- The upper housing of a trumpet valve: it extends the casing upwards, encloses the spring gear and carries the top cap.
- Datum: the casing's shoulder, 20.5 mm outside diameter. A spigot 18.95 mm in diameter stands 7 mm above it.
- Top cap: internal thread M21 × 0.5, 4 mm long, in a recess 5.5 mm deep; its floor must rest 42 mm above the datum.
- A guide 18.7 mm across is lowered through the part to the top of the spigot, and the 17 mm piston is drawn out the same way.
- Neighbouring valves stand at 24 mm pitch with the same housing.
- A brace up to 13 mm across is soldered to the side, centred 24 to 27 mm up. It may pass on 40 N.
- Oil, breath moisture and hand sweat.
- 450 a year, three to a trumpet.

The widest thing that has to pass is an 18.7 mm guide, so the bore is 19 mm straight through. The same bore slips over the 18.95 mm spigot with 0.05 mm for braze. A plain through bore is also the cheapest to turn, from free-cutting brass C360.

Outside, the body is 22.5 mm, which gives a 1.75 mm wall for the brace and leaves 1.5 mm to the next valve. It starts at the casing's 20.5 mm and widens over 2.5 mm, with the edge rounded, so the joint shows no step.

The top 6 mm carries the M21 × 0.5 thread over a 1 mm wall. A fine pitch is needed there: the 1 mm relief at the thread's foot, 20.2 mm in diameter, leaves 0.6 mm, the thinnest place in the part. The overall height of 42 mm puts the top end against the cap's floor, so the cap seats there and not on its skirt.

CAD program (CadQuery, mm):

```python
"""Baluster."""

import cadquery as cq

EDGE = 0.2
CASING_D = 20.5
RELIEF = 1
RELIEF_CUT = 0.8
BALUSTER_D = 22.5
BALUSTER_H = 42
BALUSTER_NOSE = 2.5
BALUSTER_BORE, TOP_THREAD, TOP_THREAD_H = 19, 21, 6


def turned(*outline):
    """A solid about z from (diameter, height) corners."""
    return (
        cq.Workplane("XZ")
        .polyline([(d / 2, z) for d, z in outline])
        .close()
        .revolve(360, (0, 0, 0), (0, 1, 0))
    )


neck = BALUSTER_H - TOP_THREAD_H
baluster = turned(
    (BALUSTER_BORE, 0),
    (CASING_D, 0),
    (BALUSTER_D, BALUSTER_NOSE),
    (BALUSTER_D, neck),
    (TOP_THREAD - RELIEF_CUT, neck),
    (TOP_THREAD - RELIEF_CUT, neck + RELIEF),
    (TOP_THREAD, neck + RELIEF),
    (TOP_THREAD, BALUSTER_H - 2 * EDGE),
    (TOP_THREAD - 4 * EDGE, BALUSTER_H),
    (BALUSTER_BORE, BALUSTER_H),
)

# the rim where the nose meets the straight body
nose_rim = cq.selectors.BoxSelector(
    (-BALUSTER_D, -BALUSTER_D, BALUSTER_NOSE - 0.1),
    (BALUSTER_D, BALUSTER_D, BALUSTER_NOSE + 0.1),
)
result = baluster.edges(nose_rim).fillet(2 * BALUSTER_NOSE)
```
